A steel shaft turns a sintered nylon fork in a robot's joint, and the nylon would wear if the shaft's small hexagon drove it directly. The part between them slides onto that hexagon, 6.9 mm across flats and 4 mm long, and is bonded flush into a nylon boss 18 mm in diameter on the same axis, where a central M3 screw clamps the stack endwise and its thread locker fills the play round the hexagon. It passes 2.94 N m, reversing with every stroke, in fresh water, and 36 are used a year.

I need a tight metal drive on the inside and a large, gentle one on the outside. A flat plate of stainless 316, as thick as the hexagon is long at 4 mm, does both, and its outline can be cut by laser. The hexagon is then drilled and broached to 7 mm, because it needs a closer fit than the laser leaves. The 0.1 mm of play that remains across the flats would still let the shaft rock about 1.5° each way, so the drive is tight only once the thread locker has filled it and set.

Outside there are six round lobes, 14.5 mm over the tips on an 11.5 mm root. They push on the nylon at about 6.5 mm from the axis: 2,940 / (6 × 6.5 × 1.5 × 4) = 13 MPa, which the nylon can bear. Radii of 0.8 mm between lobes and root avoid sharp corners in the pocket. The tips leave about 1.5 mm of nylon round them in the 18 mm boss, after a 0.2 mm gap for the adhesive.

The model, in CadQuery:

```python
"""Drive hub."""

import math

import cadquery as cq

HUB_T = 4
HUB_ROOT = 11.5
HUB_TIP = 14.5
HUB_LOBE = 3.4
HEX = 7

lobes = (
    cq.Workplane("XY")
    .polarArray((HUB_TIP - HUB_LOBE) / 2, 0, 360, 6)
    .circle(HUB_LOBE / 2)
    .extrude(HUB_T)
)

hex_bore = cq.Workplane("XY").polygon(6, HEX / math.cos(math.radians(30))).extrude(HUB_T)

hub = (
    cq.Workplane("XY")
    .circle(HUB_ROOT / 2)
    .extrude(HUB_T)
    .union(lobes)
    .edges("|Z")
    .filter(lambda e: math.hypot(e.Center().x, e.Center().y) < HUB_ROOT / 2 + 0.01)
    .fillet(0.8)
    .cut(hex_bore)
)

result = hub
```
